One cover has to close all four arm sections of our robot, left and right, upper and lower: 400 a year. Datum: the section's hinge axis along y, y rearward, z up.

The rear half's edge is at y −17.7. Its outline is 24.2 mm wide, with a round head of 12.1 radius, and ends at z −59.2. The hinge servo's face is at y −13.5, with an 18 mm horn turning on the axis and an M2 hole at z −27.5. A fork cheek at y −19.7 reaches up to 22.2 mm from the axis over the section. Below, a second servo's nose reaches y −20.5 and has an M2 hole at z −55.2. Its 5.9 mm shaft points down at y −10, and went in through a 7 mm slot in the rear half's end plate, still open at the front. A hub up to 10 mm across turns on it, within the end plate.

Leads of three 1.4 mm wires run over the hinge servo's face at x ±6.6. They get tugged in use and in falls. In an upper section one lead runs on past the second servo's nose and out through the end plate, as a bundle 3 mm across, at y −18.7 and x −8.7 on the left arm or x 8.7 on the right.

To fit every section the cover must be the same left and right, so all its features are symmetrical about x 0. I sinter it in PA12 like a lid with a tongue.

The wall is 1.4 mm. Within the fork's sweep it lies at y −19.2, half a millimetre from the cheek. Below, it steps out to −22.1 to cover the second servo's nose. The horn turns in a 19 mm hole.

At the bottom end a tongue 6.8 mm wide reaches back. It fills the slot in the end plate up to the shaft's hole. Higher up, a pad 6.4 mm wide bears on the hinge servo's face, round the screw.

A rib across the inside, 2 mm thick, has two 1.1 mm slots. Each lead is pressed in on edge and gripped there, so that a pull ends at the rib and not at the plug. Slots just as wide as a wire don't grip: they are 4.3 mm deep for a stack of 4.2 mm, so a tug reaches the plug. At 1.1 mm they squeeze each wire by 0.3 mm.

Two M2 screws hold the cover: a long one into the hinge servo's tail, and a countersunk one into the other servo's nose.

CAD program (build123d, mm):

```python
"""Arm front."""

import math
from functools import cache
from build123d import *

ARM_OFFSET = 10
NOSE, TAIL, CASE = 10.5, 30.5, 13.5      # half a servo's width, axis to tail, half its height
MOUNT_X, MOUNT_Y, TAIL_HOLE, NOSE_HOLE_Z = 19.5, 8, 27.5, 11           # its M2 holes
MOUNTS = [(MOUNT_X, MOUNT_Y), (MOUNT_X, -MOUNT_Y)]
SOCKET_Y = 6.6
LEAD_D = 1.4
LEAD_SLOT = LEAD_D - 0.3                 # squeezes each wire, to grip the lead
LEAD_WAY = 3.6
FIT, SNUG = 0.2, 0.1                     # play beside a servo, and on the faces that are screwed
GRIP = 2                                 # plastic under a screw's head
POCKET = NOSE + FIT
HORN_D = 18
BUSH_D = 9
CHEEK_IN = 19.7
INNER = CHEEK_IN - 0.5                   # half width of a link that swings in a fork
CLEAR = 2.4
SPOT = 4.4
SINK_D = 4.5
WALL = 1.4
ARM_W, ARM_D, ARM_RECESS = POCKET + WALL, (NOSE + TAIL) / 2 + FIT + WALL, 23.5   # half width, half depth, radius of the recess for the fork, whose flat ends 1 inside it
SWIVEL = TAIL + FIT + CASE               # hinge axis to the middle of the swivel servo
ARM_END = SWIVEL + CASE + SNUG + WALL
ARM_SEAT = 19.5                          # heads of the long case screws
LEAD_CORNER, COMB_Z = 8.7, (-14.5, -12.5)   # the lower section's lead leaves past the nose of the upper one's second servo; ribs with slots for the leads
WRIST_NECK = 10
ADD, CUT, KEEP = Mode.ADD, Mode.SUBTRACT, Mode.INTERSECT
Y = Vector(0, 1, 0)
Z = Vector(0, 0, 1)
BOTH = (1, -1)
FAR = 120


def frame(at, out, along=None):
    """A place whose z is out and whose x is along."""
    return Location(Plane(origin=at, x_dir=along, z_dir=out))


def pm(size):
    return (-size, size)


def block(x, y, z, mode=ADD):
    with Locations(Pos(sum(x) / 2, sum(y) / 2, sum(z) / 2)):
        Box(abs(x[1] - x[0]), abs(y[1] - y[0]), abs(z[1] - z[0]), mode=mode)


def rod(points, way, d, length, mode=ADD):
    """A boss or a hole that starts at each point."""
    with Locations(*[frame(p, way) for p in points]):
        Cylinder(d / 2, length, align=(Align.CENTER, Align.CENTER, Align.MIN), mode=mode)


def sink(points, way, d, depth):
    """A countersink or lead-in of 90 degrees, d across at each point."""
    with Locations(*[frame(p, way) for p in points]):
        Cone(d / 2, d / 2 - depth, depth, align=(Align.CENTER, Align.CENTER, Align.MIN), mode=CUT)


def screw_holes(seats, out, grip, recess=12, d=CLEAR):
    """A clearance hole under each head's seat, and a counterbore over it."""
    rod(seats, -out, d, grip + 0.3, CUT)
    rod(seats, out, SPOT, recess, CUT)


def outline(corners):
    """A face through corners (u, v) or (u, v, radius)."""
    points, turns = [Vector(c[0], c[1]) for c in corners], []
    for i, (p, corner) in enumerate(zip(points, corners)):
        if len(corner) == 2:
            turns.append([p])
            continue
        a, b = (points[i - 1] - p).normalized(), (points[(i + 1) % len(points)] - p).normalized()
        half, r = math.acos(a.dot(b)) / 2, corner[2]
        turns.append([p + a * (r / math.tan(half)), p + (a + b).normalized() * (r / math.sin(half) - r), p + b * (r / math.tan(half))])
    edges = []
    for turn, following in zip(turns, turns[1:] + turns[:1]):
        if len(turn) == 3:
            edges.append(Edge.make_three_point_arc(*turn))
        if (turn[-1] - following[0]).length > 1e-6:
            edges.append(Edge.make_line(turn[-1], following[0]))
    return Face(Wire(edges))


def oblong(u, v, r):
    return [(u[0], v[0], r), (u[1], v[0], r), (u[1], v[1], r), (u[0], v[1], r)]


def slab(axis, corners, span, mode=ADD):
    """An outline extruded over a span of "x" (drawn in y, z), "y" (in x, z) or "z" (in x, y)."""
    plane = {"x": Plane.YZ, "y": Plane.XZ, "z": Plane.XY}[axis]
    start = -max(span) if axis == "y" else min(span)
    with BuildPart(mode=Mode.PRIVATE) as prism:
        extrude(plane.offset(start) * outline(corners), abs(span[1] - span[0]), dir=plane.z_dir)
    add(prism.part, mode=mode)


def turned(corners, mode=ADD, degrees=360):
    """An outline (radius, z) revolved about z."""
    with BuildPart(mode=Mode.PRIVATE) as ring:
        revolve(Plane.XZ * outline(corners), Axis.Z, degrees)
    add(ring.part, mode=mode)


def case_holes(place, holes=MOUNTS, sides=BOTH, grip=GRIP, recess=12):
    """Holes for the M2 screws of the servo that stands at place."""
    with Locations(place):
        for side in sides:
            screw_holes([(x, y, side * (CASE + grip)) for x, y in holes], Z * side, grip, recess)


ARM_HINGE = frame((0, 0, 0), -Y, -Z)
ARM_SWIVEL = frame((0, -ARM_OFFSET, -SWIVEL), -Z, Y)


@cache
def arm_frame():
    """What upper arm and forearm share: a hinge servo lengthwise, a swivel servo across the end."""
    inside, recessed = ARM_D - WALL, INNER - WALL
    with BuildPart() as arm:
        slab("y", [(-ARM_W, ARM_W, ARM_W), (ARM_W, ARM_W, ARM_W), (ARM_W, -ARM_END), (-ARM_W, -ARM_END)], pm(ARM_D))
        slab("z", oblong(pm(ARM_W), pm(ARM_D), 2.8), (-ARM_END, ARM_W), KEEP)
        with BuildPart(mode=Mode.PRIVATE) as recess:   # room for the fork's cheeks, blended into the face
            turned([(0, INNER), (ARM_RECESS - 1, INNER), (ARM_RECESS + 2.5, ARM_D + 0.5), (0, ARM_D + 0.5)])
        with Locations(*[frame((0, 0, 0), Y * s, Z) for s in BOTH]):
            add(recess.part, mode=CUT)
        slab("y", [(-POCKET, POCKET, POCKET), (POCKET, POCKET, POCKET), (POCKET, -TAIL), (-POCKET, -TAIL)], pm(recessed), CUT)
        slab("z", oblong(pm(POCKET), pm(inside), 1.2), (WALL - ARM_END, -ARM_RECESS - 3.5), CUT)
        for s in BOTH:   # pads on the servo's faces
            block(pm(3.2), (s * CASE, s * inside), (-TAIL, -ARM_RECESS - 3))
            block(pm(3.2), (s * CASE, s * recessed), (-TAIL, 3.2 - TAIL_HOLE))
            block(pm(POCKET - FIT), (s * CASE, s * recessed), COMB_Z)
            for x in pm(SOCKET_Y):   # a lead is pressed into this slot on edge, so that no pull reaches its plug
                block((x - LEAD_SLOT / 2, x + LEAD_SLOT / 2), (s * CASE, s * recessed), COMB_Z, CUT)
        block(pm(3.2), (-inside, FIT - inside), (WALL - ARM_END, -48))
        rod([(0, 0, 0)], -Y, HORN_D + 1, ARM_D, CUT)
        rod([(0, 0, 0)], Y, BUSH_D + 2 * SNUG, ARM_D, CUT)   # in the rear half only: a bush on the hinge axis sits snug here, and with the tail screws takes the servo's torque, 44 N at stall
        sink([(0, INNER, 0)], -Y, BUSH_D + 2 * SNUG + 0.6, 0.4)
        case_holes(ARM_HINGE, [(TAIL_HOLE, 0)], grip=ARM_SEAT - CASE)
        nose = (0, -ARM_D, -SWIVEL - NOSE_HOLE_Z)
        rod([nose], Y, CLEAR, 2, CUT)
        sink([nose], Y, SINK_D, 1.2)
        with Locations(ARM_SWIVEL):
            rod([(0, 0, CASE)], Z, WRIST_NECK + 0.8, 3, CUT)
            rod([(TAIL_HOLE, 0, CASE)], Z, CLEAR, 3, CUT)
            sink([(TAIL_HOLE, 0, ARM_END - SWIVEL)], -Z, SINK_D, 1.2)
            rod([(-LEAD_CORNER, y, CASE - 0.5) for y in pm(LEAD_CORNER)], Z, LEAD_WAY, 3, CUT)   # across the seam: the lead is laid in under the front
    return arm.part


def arm_lid(play):
    """All that belongs to the front: its face, its pads, and a tongue that closes the way in for the spline."""
    with BuildPart() as side:
        block(pm(FAR), (-FAR, WALL - INNER + play), pm(FAR))
        block(pm(3.4 + play), (-FAR, -ARM_OFFSET - 3), (-FAR, -5))
        block(pm(POCKET - SNUG), (-FAR, 1 - CASE), (COMB_Z[0] - 1, COMB_Z[1] + 1))
    return side.part


whole = arm_frame()
side = arm_lid(0)
mode = KEEP

with BuildPart() as piece:
    add(whole)
    add(side, mode=mode)

result = piece.part
```
